Each of a quadcopter's four motors stands on an arm, and one pattern should serve every corner: 40,000 a year. Measured along the arm from the craft's centre line, two plates clamp it above and below as far as 50 mm, with M3 bolts at 18 and 42 mm, and the motor's axis is at 197.4 mm. The arm runs at 52 degrees to the centre line, where its root meets that of its mirrored neighbour. The motor's foot takes four M3 screws on a 19 mm circle, at 45 degrees to the arm; below the foot hang a 9 mm washer and a screw head, 3.1 mm deep. A lead duct 11 mm wide lies on top. The motor lifts 40 N and its bell, 37.5 mm across, should be shielded from knocks at the tip.

A flat bar with a pad is routed whole from 7 mm phenolic laminate, fibres lengthwise. The root is a symmetrical point with flanks at 52 degrees, so either flank can butt on the neighbour and the arm fits left or right.

The arm is 21 mm wide in the clamp and tapers to 17. Where it becomes slim, 40 N at 124 mm gives 36 MPa. A 6 mm sheet would give 49, against the 50 I allow.

The pad is 32 mm wide, with lobes beside the four screws and a 10 mm hole that clears the washer. Its nose ends about 27 mm beyond the axis, 8 mm past the bell, so it takes a knock before the bell does.

Stiffness is the weak point: at 7 GPa the tip rises about 12 mm at full thrust. A stiffer sheet is needed before flight.

CAD program (CadQuery, mm):

```python
"""Arm. One solid piece, along x from the centre line, its fibres lengthwise. It serves all four corners: one flank of its pointed root butts on the neighbour's."""

import math
import cadquery as cq

DIAGONAL = 440
MOTOR_XY = DIAGONAL / 2 * math.cos(math.radians(45))
ARM_T = 7
ARM_ANGLE = 38  # from the cross axis; left and right arms meet on the centre line
ARM_LENGTH = MOTOR_XY / math.cos(math.radians(ARM_ANGLE))
ARM_HALF, ROOT_HALF = 8.5, 10.5
INNER_BOLT = 18
OUTER_BOLT = 42
CLAMP_END = 50
PAD_OUTLINE = [(-25, ARM_HALF, 25), (-11.5, 12.5, 3), (-9, 16, 2.5), (-3, 16, 3), (1.5, 12.5, 2), (6, 16, 2.5), (11, 16, 2.5), (13.5, 11.5, 2), (21, 7.5, 14)]  # about the motor axis
PAD_NOSE, PAD_WINDOW = (28.5, 0, 4), [(22, 0, 1.6), (12.5, 6.5, 1.6), (12.5, -6.5, 1.6)]
MOTOR_PCD, MOTOR_RELIEF = 19, 10  # motor foot: 4 x M3 on a 19 mm circle
M3_CLEAR = 3.2
M3_CLOSE = 3.1
QUADRANTS = [(-1, 1), (1, 1), (1, -1), (-1, -1)]  # front left, front right, rear right, rear left


def four(x, y):
    return [(sx * x, sy * y) for sx, sy in QUADRANTS]


def flipped(corners, sx=1, sy=1):
    return [(sx * x, sy * y, r) for x, y, r in corners]


def outline(corners):
    """A polygon of corners (x, y, radius), each rounded."""
    points = [c[:2] for c in corners]
    sketch = cq.Sketch().polygon([*points, points[0]])
    for x, y, r in corners:
        if r:
            sketch.reset().vertices(cq.selectors.NearestToPointSelector((x, y, 0))).fillet(r)
    return sketch.reset()


MOTOR_HOLES = four(*[MOTOR_PCD / 2 * math.cos(math.radians(45))] * 2)
ARM_BOLTS = [(INNER_BOLT, 0), (OUTER_BOLT, 0)]
PAD_HOLES = [(M3_CLEAR, [(ARM_LENGTH + x, y) for x, y in MOTOR_HOLES]), (MOTOR_RELIEF, [(ARM_LENGTH, 0)])]

mitre = math.tan(math.radians(ARM_ANGLE)) * ROOT_HALF
side = [(mitre, ROOT_HALF, 1.5), (CLAMP_END + 2, ROOT_HALF, 30), (CLAMP_END + 22, ARM_HALF, 30), *[(ARM_LENGTH + u, v, r) for u, v, r in PAD_OUTLINE]]
nose = (ARM_LENGTH + PAD_NOSE[0], *PAD_NOSE[1:])
window = cq.Workplane("XY").placeSketch(outline([(ARM_LENGTH + u, v, r) for u, v, r in PAD_WINDOW])).extrude(ARM_T)
arm = (
    cq.Workplane("XY")
    .placeSketch(outline([(0, 0, 1.5), *flipped(side, sy=-1), nose, *side[::-1]]))
    .extrude(ARM_T)
    .cut(window)
)
for d, places in ((M3_CLOSE, ARM_BOLTS), *PAD_HOLES):
    arm = arm.pushPoints(places).circle(d / 2).cutThruAll()

result = arm
```
